We need the bars that stiffen a 1,000 mm square machine base. Measured from the base's centre, each bar runs outward from the side of a central core bar, at 20 mm, to the inner face of the edge rail, at 460 mm. Both neighbours are 80 mm tall, and all tops lie level. A round plate, 350 mm across, is welded on to the bars in the middle of the grid and carries a column that tries to tip over. Lighter bars are welded to the outer ones' sides, 300 mm from the centre.

Six bars go into each base. The two on the centre line are held down by an M16 floor stud each, dropped in from above, 425 mm from the centre, with a nut and a 50 mm washer over and under the bar. The stud pulls with 10 kN at the rated load and 15 kN when the machine stalls. Dry indoor use. At 300 machines a year that is 1,800 bars, and I want one pattern for all six.

The stud pulls 250 mm outside the round plate's edge, so a stall bends the bar with 15 × 0.25 = 3.75 kN m. I take S355 tube, 40 × 80 × 2.5 mm, standing upright. Its 11,500 mm³ gives about 325 MPa at the stall and 220 MPa at 10 kN, counting no help from the neighbouring bars. That is close to the yield of 355 but under it; a 2 mm wall would pass it.

The bar is sawn square to 440 mm and welded at both ends and to the round plate. One 18 mm hole goes through both walls, 35 mm from the outer end, which puts it at 425 mm. The bending has died away there, so the hole costs no strength where it matters. The 50 mm washers span the 40 mm bar and bring the stud's pull into its side walls, not into the thin wall round the hole. All six bars are drilled alike, so any of them fits anywhere with its hole turned outward, and the hole also vents the closed tube during welding.

CAD program (build123d, mm):

```python
"""Cross bar, along x. The origin is the bar's own middle, 240 mm from the base's centre and 40 mm below the tops; +x points outward."""

from collections import namedtuple
from build123d import *

Tube = namedtuple("Tube", "w h wall r")
GRID_TUBE = Tube(40, 80, 2.5, 4)
CORE_TUBE = GRID_TUBE._replace(wall=4, r=6)
BASE = 1000
RAIL_W = 40
GRID = BASE - 2 * RAIL_W
CROSS_L = (GRID - CORE_TUBE.w) / 2  # they meet the core bar under the column, where they bend least
STUD_R, STUD_HOLE = 425, 18  # from the base's centre; M16 floor studs drop through the bars from above


def tube_section(tube):
    with BuildSketch() as section:
        RectangleRounded(tube.w, tube.h, tube.r)
        RectangleRounded(tube.w - 2 * tube.wall, tube.h - 2 * tube.wall, tube.r - tube.wall, mode=Mode.SUBTRACT)
    return section.sketch


def stick(tube, start, end):
    """A length of tube along x."""
    with BuildPart() as length:
        extrude(Plane.YZ.offset(start) * tube_section(tube), amount=end - start)
    return length.part


CROSS_STUD = STUD_R - (GRID - CROSS_L) / 2
tube = GRID_TUBE
length = CROSS_L
studs = [CROSS_STUD]

with BuildPart() as bar:
    add(stick(tube, -length / 2, length / 2))
    with Locations(*[(x, 0) for x in studs]):
        Hole(STUD_HOLE / 2)

result = bar.part
```
